Behind a drone's spray tank, one part has to carry two transport wheels and the spray set. Measure x across and y up from the middle of four M8 bosses on the tank at (±200, ±40), and z aft from their faces. The wheels turn on M10 shoulder screws along x at y = -70, z = 63, with their inner faces at x = ±252; each is 90 mm across and takes up to 200 N on bumps with the tank empty. M4 screws hold the pump at x = 72 and 122, y = -2 and 62, the valve at x = -105, y = 6 and 54, and the nozzle bodies at x = ±141 and ±159, y = -29. Spray chemicals wet it all. We need 20 a year.

One folded sheet does both jobs: a flat back for the spray set, and an ear at each end for a wheel. It is 3 mm 5052-H32, laser-cut, folded and painted against the chemicals.

The back is 140 mm high, which takes in both rows of bosses. A wheel's 200 N at 63 mm makes 12.6 N m, and the bosses, 80 mm apart, take it as a pull of about 160 N. The ears start at the full height of the back and narrow toward the axle, which has a 10.5 mm hole. The wheel's weight acts along the ear, where the sheet is stiff.

The ten holes for the spray set are 5.4 mm, for M4 clinch nuts, so pump, valve and nozzles can be unscrewed from behind without a spanner on the tank side.

The part in OpenSCAD (millimetres):

```openscad
// Wheel bracket.

$fn = 96;

CLEAR_8 = 8.5;
CLEAR_10 = 10.5;
CLINCH_4 = 5.4;  // hole
BEND_R = 3;
JOINT_T = 3;
TANK_SIZE = [1010, 600, 322];
WHEEL_X = 580;
WHEEL_Z = 80;
BRACKET_HALF = 252;
BRACKET_H = 140;
BRACKET_Z = 150;
EAR_W = 50;
BOSS_Y = 200;  // a pair of bosses takes each wheel's overhang
BOSS_PITCH = 80;
BOSS_H = 12;
SUMP_BOSS_Y = 22;
UPPER_Y = 30;
LOWER_Y = -52;
PUMP_SCREWS = [for (x = [50, 100], y = [-32, 32]) [x, y]];
VALVE_X = -105;
VALVE_SCREWS = [[0, -24], [0, 24]];
NOZZLE_X = 150;
NOZZLE_SCREWS = [[-9, 23], [9, 23]];
EAR_R = 10;
eps = 0.1;

function corners(x, y) = [for (a = [-x, x], b = [-y, y]) [a, b]];

function arc(centre, r, from, to, steps = 24) =
    [for (i = [0 : steps]) let (t = from + (to - from) * i / steps) centre + r * [cos(t), sin(t)]];

// Arc of radius r that rounds the corner p between its neighbours a and b.
function rounded(a, p, b, r) =
    let (
        u = (a - p) / norm(a - p),
        v = (b - p) / norm(b - p),
        half = acos(u * v) / 2,
        centre = p + (u + v) / norm(u + v) * r / sin(half),
        start = p + u * r / tan(half) - centre,
        from = atan2(start[1], start[0]),
        turn = (cross(u, v) < 0 ? 1 : -1) * (180 - 2 * half)
    )
    arc(centre, r, from, from + turn);

BOSSES = corners(BOSS_Y, BOSS_PITCH / 2);
AXLE_AT = [WHEEL_Z - BRACKET_Z, WHEEL_X - TANK_SIZE[0] / 2 - BOSS_H];
SPRAY_UNITS = [
    [[SUMP_BOSS_Y, UPPER_Y], PUMP_SCREWS],    // Pump
    [[VALVE_X, UPPER_Y], VALVE_SCREWS],       // Spray valve
    [[-NOZZLE_X, LOWER_Y], NOZZLE_SCREWS],    // Nozzle body
    [[NOZZLE_X, LOWER_Y], NOZZLE_SCREWS]      // End nozzle body
];
SPRAY_SCREWS = [for (unit = SPRAY_UNITS, screw = unit[1]) unit[0] + screw];

x = BRACKET_HALF - BEND_R - JOINT_T;
y = BRACKET_H / 2;
out = BEND_R + JOINT_T + 10;

module holes(places, d) {
    for (p = places)
        translate([p[0], p[1], -eps])
            cylinder(d = d, h = JOINT_T + 2 * eps);
}

// Flange that rises from the web's end, bent with the inside radius BEND_R.
module flange() {
    bend = [0, BEND_R + JOINT_T];
    translate([x, y, 0])
        rotate([90, 0, 0])
            linear_extrude(BRACKET_H)
                polygon(concat(
                    [[-JOINT_T, 0]],
                    arc(bend, BEND_R + JOINT_T, -90, 0),
                    [[BEND_R + JOINT_T, out], [BEND_R, out]],
                    arc(bend, BEND_R, 0, -90),
                    [[-JOINT_T, JOINT_T]]
                ));
}

module ear() {
    points = [
        [-y, out], [y, out], [y, out + 12], [EAR_W - y, out + 12],
        AXLE_AT + [10, 14], AXLE_AT + [-14, 14], AXLE_AT + [-14, -10]
    ];
    n = len(points);
    translate([BRACKET_HALF - JOINT_T, 0, 0])
        rotate([90, 0, 90])
            linear_extrude(JOINT_T)
                difference() {
                    polygon([
                        for (i = [0 : n - 1])
                            each points[i][1] > out + 1
                                ? rounded(points[i - 1], points[i], points[(i + 1) % n], EAR_R)
                                : [points[i]]
                    ]);
                    translate(AXLE_AT)
                        circle(d = CLEAR_10);
                }
}

difference() {
    union() {
        translate([-x, -y, 0])
            cube([2 * x, BRACKET_H, JOINT_T]);
        for (side = [0, 1])
            mirror([side, 0, 0]) {
                flange();
                ear();
            }
    }
    holes(BOSSES, CLEAR_8);
    holes(SPRAY_SCREWS, CLINCH_4);
}
```
